- Rear housing of a benchtop coater's cabinet: closes the back, forms a shelf for the lid's hinge posts and lets warm air out. 40 a year.
- Datum: chamber axis at bench level; x right, y rear, z up, in mm.
- Side walls: inner faces x ±248.5. Deck: top z 280, rear edge y 187.5.
- Outer faces: rear y 286, down to z 25; shelf z 380.
- On the shelf (x, y): M10 post screws (±112, 208); M12 glands (±22, 205); grommet for hole 18 (−60, 260); M4 earth strap (100, 236). A separate beam takes the posts' moment.
- On the rear (x, z): mains inlet 27.5 × 47.5 (−170, 80); M14 union (25, 338); 16 mm socket (62, 55); 30 mm pump flange (63, 164), with M4 nuts 24 either side; M4 clip nut (222, 330); M4 manifold screws x −118, −86, −34, −2 at z 194; drain spout 88 wide (−20, 142).

Back, shelf and front riser can be one sheet, so the two upper edges are bends and need no welding or grinding. I take 1.5 mm DC01, which welds and powder-coats well, laser-cut flat and folded twice. All openings are cut in the same pass, so forty a year need no tooling.

The blank is 497 mm wide and fits between the side walls. The front riser ends at z 280 and stands on the deck, flush with its rear edge, where the seam is welded.

The post holes are 11 mm for M10; the sheet only passes the clamping force on to the beam below. Pump flange and cable clip get 5.4 mm holes for clinch nuts, since 1.5 mm holds too little thread. The drain slot is 90 × 8 mm, which leaves the spout 1 mm at each end.

Warm air leaves through 24 slots of 50 × 4 mm on the right of the rear wall, about 47 cm² in all and well away from the mains inlet.

The part in CadQuery (millimetres):

```python
"""Tower."""

import cadquery as cq

CLEAR = {1.6: 1.8, 3: 3.4, 4: 4.5, 5: 5.5, 8: 9, 10: 11}
CLINCH_HOLE = 5.4
SHEET = 1.5
HALF_WIDTH = 250
INNER = HALF_WIDTH - SHEET
BOTTOM, DECK, TOWER_TOP = 25, 280, 380
TOWER_FRONT = 186
REAR = 286
GLAND_XS, GLAND_Y = (-22, 22), 205
GROMMET_AT = (-60, 260)
INLET_X, INLET_Z, INLET_CUT = -170, 80, (27.5, 47.5)
DRAIN_X, DRAIN_Z = 25, 338
RF_SOCKET_AT = (62, 55)
RF_CLIP_AT = (222, 330)
VENT_X, VENT_Z, VENT_SLOTS = 165, 250, 12
MANIFOLD_XS, MANIFOLD_Z = (-102, -18), 200
MANIFOLD_SCREWS = 32
MANIFOLD_SCREW_Z = -6
WEEP_AT = (-20, 142.3)
WEEP = (90, 8)
BASE_RIM = 12
BASE_T = 15
BASE_TOP = DECK + BASE_RIM
BASE_UNDER = BASE_TOP - BASE_T
RING_WEB = 3.9  # KF and ISO centering rings
PUMP_AT = (63, -60)
BACKING_DOWN = 109
FORELINE_SCREWS = 48
FORELINE_Z = BASE_UNDER - RING_WEB - BACKING_DOWN
POST_X, HINGE_Y = 112, 208
STRAP_ON_TOWER = (100, 236)
SIDES = (-1, 1)


def rear_wall(x=0, z=0):
    return cq.Workplane("XZ", origin=(x, REAR, z))


def drill_rear(points, diameter):
    return rear_wall().pushPoints(points).circle(diameter / 2).extrude(SHEET)


def drill_top(points, diameter):
    top = cq.Workplane("XY", origin=(0, 0, TOWER_TOP))
    return top.pushPoints(points).circle(diameter / 2).extrude(-SHEET)


def pocket(size, x, z, radius):
    outline = cq.Sketch().rect(*size).vertices().fillet(radius)
    return rear_wall(x, z).placeSketch(outline).extrude(SHEET)


FORELINE = (PUMP_AT[0], FORELINE_Z)
FORELINE_HOLES = [(PUMP_AT[0] + s * FORELINE_SCREWS / 2, FORELINE_Z) for s in SIDES]
GLANDS = [(x, GLAND_Y) for x in GLAND_XS]
MANIFOLD_HOLES = [(x + s * MANIFOLD_SCREWS / 2, MANIFOLD_Z + MANIFOLD_SCREW_Z) for x in MANIFOLD_XS for s in SIDES]
POSTS = [(s * POST_X, HINGE_Y) for s in SIDES]

# The usual inside radius is one thickness.
BEND_IN = SHEET
BEND_OUT = BEND_IN + SHEET

tower = (
    cq.Workplane("YZ")
    .moveTo(REAR, BOTTOM)
    .lineTo(REAR, TOWER_TOP - BEND_OUT)
    .tangentArcPoint((-BEND_OUT, BEND_OUT))
    .lineTo(TOWER_FRONT + BEND_OUT, TOWER_TOP)
    .tangentArcPoint((-BEND_OUT, -BEND_OUT))
    .lineTo(TOWER_FRONT, DECK)
    .lineTo(TOWER_FRONT + SHEET, DECK)
    .lineTo(TOWER_FRONT + SHEET, TOWER_TOP - BEND_OUT)
    .tangentArcPoint((BEND_IN, BEND_IN))
    .lineTo(REAR - BEND_OUT, TOWER_TOP - SHEET)
    .tangentArcPoint((BEND_IN, -BEND_IN))
    .lineTo(REAR - SHEET, BOTTOM)
    .close()
    .extrude(INNER, both=True)
)

tower = (
    tower.cut(drill_top(POSTS, CLEAR[10]))
    .cut(drill_top(GLANDS, 12.4))
    .cut(drill_top([GROMMET_AT], 18))
    .cut(drill_top([STRAP_ON_TOWER], CLEAR[4]))
    .cut(pocket(INLET_CUT, INLET_X, INLET_Z, 1))
    .cut(drill_rear([(DRAIN_X, DRAIN_Z)], 14.4))
    .cut(drill_rear([FORELINE], 32))
    .cut(drill_rear([*FORELINE_HOLES, RF_CLIP_AT], CLINCH_HOLE))
    .cut(drill_rear(MANIFOLD_HOLES, CLEAR[4]))
    .cut(drill_rear([RF_SOCKET_AT], 16.2))
    .cut(pocket(WEEP, *WEEP_AT, 1))
)

vents = rear_wall(VENT_X, VENT_Z).rarray(10, 60, VENT_SLOTS, 2).slot2D(50, 4, 90).extrude(SHEET)
tower = tower.cut(vents)

result = tower
```
